This is one of the two long members of a heavy drone's ladder frame; 100 are needed a year. From its mid-length (plus is to the right, seen from outside) and top face, three 60 mm high cross-members meet its inner side at -261, -20 and +261 mm, each with two M5 threads 28 and 48 mm down, the end ones finishing at ±269 mm; two plastic battery guides at -87 and +194 mm take 4.2 mm tapping screws 35 and 50 mm down; and on its outer side an arm block at each end has M6 screws at ±207 and ±245 mm, 10 and 36 mm down, and 8 mm pins at ±226 mm, 10 and 50 mm down. It carries 254 N·m of upright bending outdoors, and inside it must pass leads 5.5 mm thick beside 6 mm nut plates that slide in from the ends.

The member must be stiff upright and hollow for leads, which asks for a box: 6061-T6 tube, 60 × 20 × 2 mm, sawn to 538 mm, drilled and anodised. Inside it is 16 mm wide, so a 6 mm nut plate and a 5.5 mm lead leave 4.5 mm for linings and play.

Screws to cross-members and guides must not squeeze the box. Their clearance holes, 5.5 and 4.5 mm, are in the inner wall only. Opposite each, the outer wall has a 9.5 mm hole through which head and key pass, so the head clamps one wall. These holes have a 0.3 mm chamfer outside, since hands meet them.

The arm blocks' holes, 6.6 mm for screws and 8 mm for pins, go through the outer wall alone.

The worst section is at the middle cross-member, with four holes in it: 254,000 / 3,585 mm³ = 71 MPa, well under yield.

The model, in build123d:

```python
"""Near rail."""

from build123d import *

Y = Vector(0, 1, 0)
BOTH = (-1, 1)
CLEAR = {3: 3.4, 4: 4.5, 5: 5.5, 6: 6.6}  # ISO 273 medium
LEAD_IN = 0.5
EDGE_BREAK = 0.3  # on cut metal that a hand meets
RAIL_H, RAIL_W, RAIL_WALL, RAIL_R = 60, 20, 2, 0.5
PACK_PITCH = 281
BULK_T = 16
BULK_END = 261
BULK_X = (-BULK_END, BULK_END - PACK_PITCH, BULK_END)
RAIL_END = BULK_END + BULK_T / 2
RAIL_SCREW_Z, GUIDE_SCREW_Z = (-28, -48), (-35, -50)  # screws into bulkheads and into guides
ACCESS_D = 9.5  # holes in the outer wall for those screws
SIDE_SCREWS = [(x, z) for x in (207, 245) for z in (-10, -36)]
CORNER_PIN = (8, 18)  # diameter and length; two of these pin each arm block to this rail, and take 4.1 kN each at full thrust
SIDE_PINS = [(226, z) for z in (-10, -50)]
PACK_X = (-87, -87 + PACK_PITCH)


def rod(at, way, d, length):
    return Solid.make_cylinder(d / 2, length, Plane(at, z_dir=way))


def cut(*tools):
    add(list(tools), mode=Mode.SUBTRACT)


def holes(places, way, d, depth):
    cut(*(rod(at, way, d, depth) for at in places))


def lead_ins(mouths, d, size=LEAD_IN):
    """Chamfers at the mouths of a bore; each is a place and the way in."""
    cut(*(Solid.make_cone(d / 2 + size, d / 2 - size, 2 * size, Plane(at, z_dir=way)) for at, way in mouths))


def rail_holes():
    """Along the rail and down it: the screws into bulkheads, and those into the guides."""
    return [(x, z) for x in BULK_X for z in RAIL_SCREW_Z], [(x, z) for x in PACK_X for z in GUIDE_SCREW_Z]


side = -1

to_bulkheads, to_guides = rail_holes()
with BuildPart() as part:
    with BuildSketch(Plane.YZ):
        with Locations((0, -RAIL_H / 2)):
            RectangleRounded(RAIL_W, RAIL_H, RAIL_R)
            Rectangle(RAIL_W - 2 * RAIL_WALL, RAIL_H - 2 * RAIL_WALL, mode=Mode.SUBTRACT)
    extrude(amount=RAIL_END, both=True)
    holes([(x, 0, z) for x, z in to_bulkheads], -Y * side, CLEAR[5], RAIL_W)
    holes([(x, 0, z) for x, z in to_guides], -Y * side, CLEAR[4], RAIL_W)
    holes([(x, 0, z) for x, z in to_bulkheads + to_guides], Y * side, ACCESS_D, RAIL_W)
    lead_ins([((x, side * RAIL_W / 2, z), -Y * side) for x, z in to_bulkheads + to_guides], ACCESS_D, EDGE_BREAK)
    holes([(i * x, 0, z) for i in BOTH for x, z in SIDE_SCREWS], Y * side, CLEAR[6], RAIL_W)
    holes([(i * x, 0, z) for i in BOTH for x, z in SIDE_PINS], Y * side, CORNER_PIN[0], RAIL_W)

result = part.part
```
